Six level arms of 48 mm stainless tube spread from a drone's centre at 60° to each other. Your part ties each arm to the next, so that side forces from the rotors don't swing the arms.

- Its axis meets both arm axes 370 mm from the centre, at 60° to each, in the same plane.
- Halfway along, it carries a 10 mm boss on its outer side for a light cover.
- Load: a rotor pushes 81 N sideways at 1,015 mm radius. If one tie takes it all, that makes about 260 N along the tie, in either direction.

It lives outdoors, with engine vibration. The yearly need is 180.

The load is small: 260 N on a 25 × 1.2 mm tube, with 90 mm² of section, is 3 MPa. Stiffness and a sound weld matter more than strength. The 25 mm diameter gives a long weld round the arm and room for the 10 mm boss at mid-length.

It is 304 stainless, like the arms, so the two weld directly.

Both ends are fish-mouthed to a 48 mm cylinder at 60°, so the tube beds on the arm all round without filler pieces. The saw stops where a full wall is still left at each tip, because a feather edge would burn away under the torch. That puts the ends 21.2 mm from the arm axes, measured along the tube, and makes the tube about 328 mm long. The two notches mirror each other, so it fits either way round.

A 3 mm hole through the wall vents the tube. Welded all round at both ends, a tube without one shuts in its air, which expands under the torch and blows through the last of the weld. The hole is on the inner side, halfway along and opposite the boss, so the tube still fits either way round.

The model, in FreeCAD:

```python
"""Ring tube. z runs from one arm's axis to the next arm's, and +x points to the drone's centre."""

import math
import FreeCAD as App
import Part
from FreeCAD import Vector


def sin(degrees):
    return math.sin(math.radians(degrees))


def cos(degrees):
    return math.cos(math.radians(degrees))


ARM_D = 48
POST_R = 370
RING_D, TUBE_WALL = 25, 1.2


def notch_reach(d, wall, mate, angle):
    """How near a notched tube's tip comes to the axis of its mate: it is sawn so that a full wall is left at the tip."""
    r = d / 2 - wall
    return min((math.sqrt(mate ** 2 / 4 - (r * sin(a)) ** 2) + r * cos(a) * cos(angle)) / sin(angle) for a in range(181))


def tube_ends(d, wall, span, start, end):
    return round(notch_reach(d, wall, *start), 1), round(span - notch_reach(d, wall, *end), 1)


def notches(span, start, end):
    """Diameter, node and axis of each mate. A mate's angle is measured from the tube, toward +x at both ends."""
    return [(mate[0], Vector(0, 0, z), Vector(sin(mate[1]), 0, way * cos(mate[1]))) for mate, z, way in ((start, 0, 1), (end, span, -1))]


def notched_tube(d, wall, span, start, end):
    """A tube along z between two nodes, fish-mouthed to the tubes that it meets there."""
    low, high = tube_ends(d, wall, span, start, end)
    tube = Part.makeCylinder(d / 2, high - low, Vector(0, 0, low))
    tube = tube.cut(Part.makeCylinder(d / 2 - wall, high - low, Vector(0, 0, low)))
    for mate, node, way in notches(span, start, end):
        tube = tube.cut(Part.makeCylinder(mate / 2, 240, node - way * 120, way))
    return tube


VENT_D = 3  # lets the heated air out while the second end is welded shut

ring_tube = notched_tube(RING_D, TUBE_WALL, POST_R, (ARM_D, 60), (ARM_D, 60))
vent = Part.makeCylinder(VENT_D / 2, RING_D, Vector(0, 0, POST_R / 2), Vector(1, 0, 0))
ring_tube = ring_tube.cut(vent)  # through the inner wall only; the boss stands opposite

result = ring_tube
Part.show(result)
```
